Needed: the core of a robot thumb's last segment, 500 a year. A rubber tip is bonded over it. The tip ends 26 mm beyond the joint, and at least 8 mm at its end must stay solid rubber.

Take the joint axis as datum, x toward the belly, z toward the tip. The link turns in a fork with 6.4 mm between its cheeks, on a 2.47 mm pin, in two bushes with a 3.5 mm seat, 1.6 mm length and 0.35 mm flange. A 1.5 mm thick coupler holds it by a 2.02 mm dowel at (-5.36, -4.50). A torsion spring sits round the joint pin between the bushes, 3.9 mm outside and 2.23 mm wide; one leg leans on this link at (2.8, 3).

The tip presses with 15 N, 19 mm from the joint, which puts 41 N on the coupler. Dry indoor use.

Strength is no issue here: 15 N acting 16 mm beyond the slit gives 0.24 N m, or 8 MPa in the tang. The joint sets the sizes.

I make the link 5.6 mm wide, so that with both bush flanges it runs in the fork with 0.1 mm of play. A slit of 2.4 mm takes the spring and the coupler and leaves 1.6 mm cheeks for the bushes. It ends at z 3, where its floor gives the spring's leg its rest.

Above that the link becomes a plain tang, 5.6 mm square, up to z 17. That offers the rubber four flat sides to bond to, keeps the tip from twisting, and leaves 9 mm of solid rubber at the end. All edges round its two faces have a 0.3 mm chamfer.

It is milled on its side from 7075-T6 and then slit with a saw. The dowel's eye is 4.2 mm across.

The model, in build123d:

```python
"""Thumb end link."""

import cmath
import math
from build123d import *

def polar(radius, degrees):
    return cmath.rect(radius, math.radians(degrees))


DOWEL = 2
LEAD_IN = 0.3
BUSH_D = 3.5
BOSS_R = 2.8
EYE_R = 2.1
SLIT = 2.4
SLIT_ROOT = 3
FORK_W = 5.6
TANG_L = 17
END_HORN = polar(7, 220)


def xy(point):
    return (point.real, point.imag)


def xz(point, y=0):
    return (point.real, y, point.imag)


def heading(point):
    return math.degrees(cmath.phase(point))


def face_of(corners):
    """A face from corners (start, middle, end of an arc), with straight lines between them."""
    edges = []
    for (start, middle, end), (following, _, _) in zip(corners, corners[1:] + corners[:1]):
        if abs(end - start) > 1e-6:
            edges.append(Edge.make_three_point_arc(xy(start), xy(middle), xy(end)))
        if abs(following - end) > 1e-6:
            edges.append(Edge.make_line(xy(end), xy(following)))
    face = Face(Wire(edges))
    return face if face.normal_at().Z > 0 else -face


def outline(*corners):
    """A polygon of corners (u, v), or (u, v, radius) where they are rounded."""
    points, arcs = [complex(*corner[:2]) for corner in corners], []
    for k, (point, corner) in enumerate(zip(points, corners)):
        back, on = (polar(1, heading(other - point)) for other in (points[k - 1], points[(k + 1) % len(points)]))
        radius, half = (*corner, 0)[2], abs(cmath.phase(on / back)) / 2
        reach, rise = radius / math.tan(half), radius / math.sin(half) - radius
        arcs.append((point + back * reach, point + polar(rise, heading(back + on)), point + on * reach))
    return face_of(arcs)


def lever(*eyes):
    """The outline of a belt laid anticlockwise round eyes (centre, radius); a negative radius is a hollow."""
    normals = [
        heading(b - a) - math.degrees(math.acos((r - s) / abs(b - a)))
        for (a, r), (b, s) in zip(eyes, eyes[1:] + eyes[:1])
    ]
    arcs = []
    for k, (centre, radius) in enumerate(eyes):
        wrap = (normals[k] - normals[k - 1]) % math.copysign(360, radius)
        arcs.append(tuple(centre + polar(radius, normals[k - 1] + wrap * f) for f in (0, 0.5, 1)))
    return face_of(arcs)


def across(face, width=120):
    """A side view (x, z), drawn out to both sides."""
    return Solid.extrude(Plane.XZ.offset(width / 2) * face, (0, width, 0))


def peg(at, way, diameter, length, draft=0):
    """A round boss or hole that starts at a point, and with draft widens on its way."""
    plane, wider = Plane(origin=at, z_dir=way), length * math.tan(math.radians(draft))
    if draft:
        return Solid.make_cone(diameter / 2, diameter / 2 + wider, length, plane)
    return Solid.make_cylinder(diameter / 2, length, plane)


def cut(*shapes):
    for shape in shapes:
        add(shape, mode=Mode.SUBTRACT)


Y = Vector(0, 1, 0)


def pin_holes(width, *holes):
    """Holes (centre, diameter) right through a link, with a lead-in on both faces."""
    for centre, diameter in holes:
        cut(peg(xz(centre, -width), Y, diameter, 2 * width))
        cut(*[peg(xz(centre, side * (width / 2 - LEAD_IN)), side * Y, diameter, 1, 45) for side in (1, -1)])


def tongue(profile, width):
    """A link that goes into a fork, with a lead-in all round both faces."""
    with BuildPart() as blank:
        add(across(profile, width))
        chamfer(blank.faces().filter_by(Plane.XZ).edges(), LEAD_IN)
    return blank.part


corners = [(complex(x, TANG_L - 1), 1) for x in (BOSS_R - 1, 1 - BOSS_R)]
blank = tongue(lever((0j, BOSS_R), *corners, (complex(-BOSS_R - 5, 3), -5), (END_HORN, EYE_R)), FORK_W)
with BuildPart() as link:
    add(blank)
    cut(across(outline((-10, -10), (10, -10), (10, SLIT_ROOT), (-10, SLIT_ROOT)), SLIT))
    pin_holes(FORK_W, (0j, BUSH_D), (END_HORN, DOWEL))

result = link.part
```
